- The seat for the rear ball bearing of a servo motor, inside an aluminium bracket.
- Bracket: blind bore 41 H7, 11.8 mm deep from the hub's end to its floor.
- Bearing: steel outer ring 35 mm across and 11 mm wide. It must slide along the axis as the motor warms, yet not rattle.
- A wave washer of 34.3 mm outside lies between bearing and floor and needs 0.8 mm of length.
- Radial load 257 N. The bracket may run near 90 °C and must not let go of this part.
- It may be finished after it is in the bracket.
- 20,000 a year.

Aluminium grows faster than a steel bearing, so a bare seat would loosen when hot. A C45 sleeve grows with the bearing and keeps the sliding play nearly steady. It is turned, since everything on it is round.

The outside is 41.08 mm, 0.08 over the bore. Warming by 65 K costs about 41 × 10e-6 × 65 = 0.03 mm of that, so the sleeve stays tight. The bore is 35.02 mm, which gives the bearing 0.02 mm to slide. Pressing distorts a wall of 3 mm, so the bore gets its final cut in the bracket. The program shows it finished: before pressing it is turned to 34.72 mm, which leaves about 0.15 mm a side to cut.

Length is 11.8 mm: 11 for the bearing and 0.8 for the washer. The end that goes in first has a long outer chamfer, 0.5 by 1 mm, to start it straight. Inner chamfers of 0.5 mm let the boring tool run out at the floor and lead the bearing in.

CAD program (CadQuery, mm):

```python
"""Rear liner, with its bore as finished in the bracket. z = 0 is the end that goes in first, at the floor of the bracket's bore."""

import cadquery as cq

LEAD_IN = 0.5
REAR_OD = 35
REAR_W = 11
REAR_SEAT_PLAY = 0.02
REAR_LINER_D = 41
LINER_PRESS = 0.08
WAVE_GAP = 0.8

bore = REAR_OD + REAR_SEAT_PLAY
seat = REAR_LINER_D
length = REAR_W + WAVE_GAP

inside, outside = bore / 2, (seat + LINER_PRESS) / 2
result = (
    cq.Workplane("XZ")
    .polyline([
        (inside, LEAD_IN),
        (inside + LEAD_IN, 0),
        (outside - LEAD_IN, 0),
        (outside, 2 * LEAD_IN),
        (outside, length),
        (inside + LEAD_IN, length),
        (inside, length - LEAD_IN),
    ])
    .close()
    .revolve(360, (0, 0), (0, 1))
)
```
